While a reticle pod is open, its shell is parked on the opener's deck. This part carries and locates it. Positions are from the rest's centre, heights from the underside of the shell's frame.
- The shell weighs 12 N. Its polycarbonate frame is 216 × 243 mm, with a recess of 205 × 207 mm, 16 mm deep, corners 10.5 mm.
- A rubber seal hangs in the recess down to 10.9 mm. It must touch nothing.
- Four key noses, 16 mm wide, at x ±62.5, reach in to y ±100 and down to 4.3 mm.
- At one end a retainer's foot, 52 mm wide, hangs 75 to 84 mm from the centre, down to 6.5 mm. The shell may be parked either way round.
- Static drains from shell to deck through less than 10⁹ Ω.
- Four M3 screws come up through the deck at (±70, ±70). The deck is anodised, which insulates; under each screw's head a toothed washer bites into a bare spot face.
- Free deck: 230 × 244 mm, flat between its rounded edges.
- 100 a year, for an ISO class 5 room.

The frame's underside and its recess walls are free for contact. So the rest has a ledge, 2 mm high, that the frame stands on, and a boss of 203 × 205 mm that enters the recess with 1 mm of play a side. A 2 mm chamfer leads the shell on.

The boss ends 11 mm above the deck. The seal hangs at 2 + 10.9 = 12.9 mm, so 1.9 mm stay free below it.

Key noses and retainer hang lower than the boss's top and would strike it. Four bays, 28 mm wide, are cut back to y ±97 and clear the noses by 3 mm. A bay of 60 mm clears the retainer's foot by at least 4 mm; there is one at each end, because the shell may come either way round.

I mill it from dissipative polypropylene plate. The material itself carries the charge down to the screws, and needs no coating that could insulate it. The screw holes are blind, 8 mm deep.

The part in FreeCAD (millimetres):

```python
"""Shell rest. The shell's frame stands on the ledge; the boss locates it and stays under the gasket.
x and y are from the rest's centre, z from the deck, which is 2 mm below the frame's underside."""

import FreeCAD as App
import Part
from FreeCAD import Vector

LATCH_X = 62.5
SEAT_H = 2  # the shell's frame stands this far over the deck
DOOR_W = 204
DOOR_D = 206
DOOR_R = 10
FRAME_W = 216
FRAME_D = 243
FRAME_R = 3
KEY_BAY_W = 26
KEY_BAY_IN = -5
REST_H, REST_PLAY, REST_LEAD, REST_TAPPED = 11, 1, 2, 8
REST_BOSS = DOOR_W - REST_PLAY, DOOR_D - REST_PLAY, DOOR_R
REST_BAY_W, REST_BAY_DEEP = 60, 32  # room for the retainer's foot
REST_SCREWS = [(sx * 70, sy * 70) for sx in (-1, 1) for sy in (-1, 1)]
INSIDE_R = 3.5


def rounded_block(width, depth, radius, height, x=0, y=0, z=0):
    """A block with rounded upright edges, centred on x, y and standing on z."""
    block = Part.makeBox(width, depth, height, Vector(x - width / 2, y - depth / 2, z))
    upright = [e for e in block.Edges if e.BoundBox.ZLength > height / 2]
    return block.makeFillet(radius, upright)


def retainer_bays():
    """At front and rear, so that the shell parks either way round."""
    return [
        rounded_block(REST_BAY_W, 2 * REST_BAY_DEEP, INSIDE_R, REST_H, 0, sy * DOOR_D / 2, SEAT_H)
        for sy in (-1, 1)
    ]


ledge = rounded_block(FRAME_W - 2 * REST_PLAY, FRAME_D - 2 * REST_PLAY, FRAME_R, SEAT_H)
boss = rounded_block(*REST_BOSS, REST_H)
top_edges = [e for e in boss.Edges if e.BoundBox.ZMin > REST_H - 0.01]
boss = boss.makeChamfer(REST_LEAD, top_edges)
rest = ledge.fuse(boss).removeSplitter()

key_bays = [  # the keys pass freely
    rounded_block(
        KEY_BAY_W + 2 * REST_PLAY,
        2 * (REST_PLAY - KEY_BAY_IN),
        INSIDE_R,
        REST_H,
        sx * LATCH_X,
        sy * DOOR_D / 2,
        SEAT_H,
    )
    for sx in (-1, 1)
    for sy in (-1, 1)
]
screw_holes = [Part.makeCylinder(3 / 2, REST_TAPPED, Vector(x, y, 0)) for x, y in REST_SCREWS]  # M3

result = rest.cut(key_bays + retainer_bays() + screw_holes).removeSplitter()
Part.show(result)
```
